A truck's sprung drive unit slides up and down on two of these, one each side of the wheel. Heights are from the machined seat on the deck, a flat recess 54 mm across.

An M16 bolt comes down through a spring cap and this part into the deck. The cap must sit 145 mm up. The drive unit's sleeve has two plain bushes of 35 mm bore, 108 mm between centres. At rest it reaches from 8 to 136 mm. It must be stopped after 3 mm down, and the cap stops it after 9 mm up.

In an emergency stop each post takes 1.04 kN sideways from the floor, 279 mm below the seat. The sleeves' spacing varies a little from welding, and the posts have to follow it. Dust is normal. 600 a year.

Two rigid posts in two welded-in sleeves would jam if each were located by the deck. So nothing locates this one until it is clamped. Its 18 bore leaves 1 mm all round the M16 bolt, and its 50 mm foot has 2 mm of room in the seat. The post finds its place in the bushes first, and the bolt is tightened afterwards.

The foot is 5 thick, so its top is the stop that the sleeve meets after 3 mm down. The whole post is 145 long, which puts the cap at its height.

A stop bends it most at the lower bush. With the drive unit fully up, that bush is 27 above the seat and the moment is 1,040 × 306 = 318 N m. On a tube of 35 by 18 that is about 81 MPa, easy for C45.

The sliding surface matters more than strength. It is turned, hard-chromed and ground to 34.92, which gives the bushes 0.08 of play and a surface that dust and rust don't roughen.

A grinding wheel can't finish a square corner, and the lower bush comes right down to the foot at the lower stop. So that surface ends in a relief groove just above the foot, 2.5 wide and 0.3 deep. The groove's corner at the foot is rounded by 0.3, and its upper side slopes, so that no sharp edge scrapes the bush. At rest the bush stands 0.5 above it. The moment there is at most 1,040 × 286.5 = 298 N m, which on the 34.32 left is again about 81 MPa.

The model, in build123d:

```python
"""Guide post. It has 1 of room round its tie bolt, and so finds its place in the sleeve before the bolt clamps its foot to the deck."""

from build123d import *

DECK_Z = 260
DECK_T = 20
DECK_TOP = DECK_Z + DECK_T
STEER_Z = 245
STEER_W = 20
SLEW = (80, 165, 22)
SLEW_Z = STEER_Z + STEER_W + 4
SLEW_SUNK = 2
DRIVE_PLATE_T = 15
DRIVE_TOP = SLEW_Z + SLEW[2] - SLEW_SUNK + DRIVE_PLATE_T
POST_D = 35
POST_PLAY = 0.08
POST_BORE = 18
POST_FOOT = (50, 5)
POST_SPOT = (54, 1)
POST_GROOVE = (2.5, 0.3, 1)  # width, depth and length of the sloped side: the grinding wheel runs out here
GUIDE_COLLAR = 30
DRIVE_SPRING = dict(wire=11, outer=68, active_coils=3, free_length=94, fitted_length=90)  # 268 N/mm
POST_Z, POST_TOP = DECK_TOP - POST_SPOT[1], DRIVE_TOP + GUIDE_COLLAR + DRIVE_SPRING["fitted_length"]


def outline(points, plane=Plane.XY):
    """A polygon; a third number rounds that corner."""
    with BuildSketch(plane) as sketch:
        with BuildLine():
            Polyline([p[:2] for p in points], close=True)
        make_face()
        for u, v, r in (p for p in points if len(p) == 3):
            fillet(sketch.vertices().sort_by_distance((u, v, 0))[0], r)
    return sketch.sketch


def half_section(*points):
    """Half of a round piece as (radius, z); a third number chamfers that corner."""
    corners = []
    for before, here, after in zip(points[-1:] + points[:-1], points, points[1:] + points[:1]):
        at = Vector(here[:2])
        corners += [at + (Vector(p[:2]) - at).normalized() * here[2] for p in (before, after)] if len(here) == 3 else [at]
    return outline([(p.X, p.Y) for p in corners], Plane.XZ)


r, bore, (foot, thick), top = (POST_D - POST_PLAY) / 2, POST_BORE / 2, POST_FOOT, POST_TOP - POST_Z
wide, deep, slope = POST_GROOVE
with BuildPart() as part:
    revolve(half_section((bore, 0), (foot / 2, 0, 0.5), (foot / 2, thick, 0.5), (r - deep, thick), (r - deep, thick + wide - slope), (r, thick + wide),
                         (r, top, 1.5), (bore, top)), Axis.Z)
    fillet(part.edges().sort_by_distance((0, r - deep, thick))[0], deep)  # the groove's corner at the foot

result = part.part
```
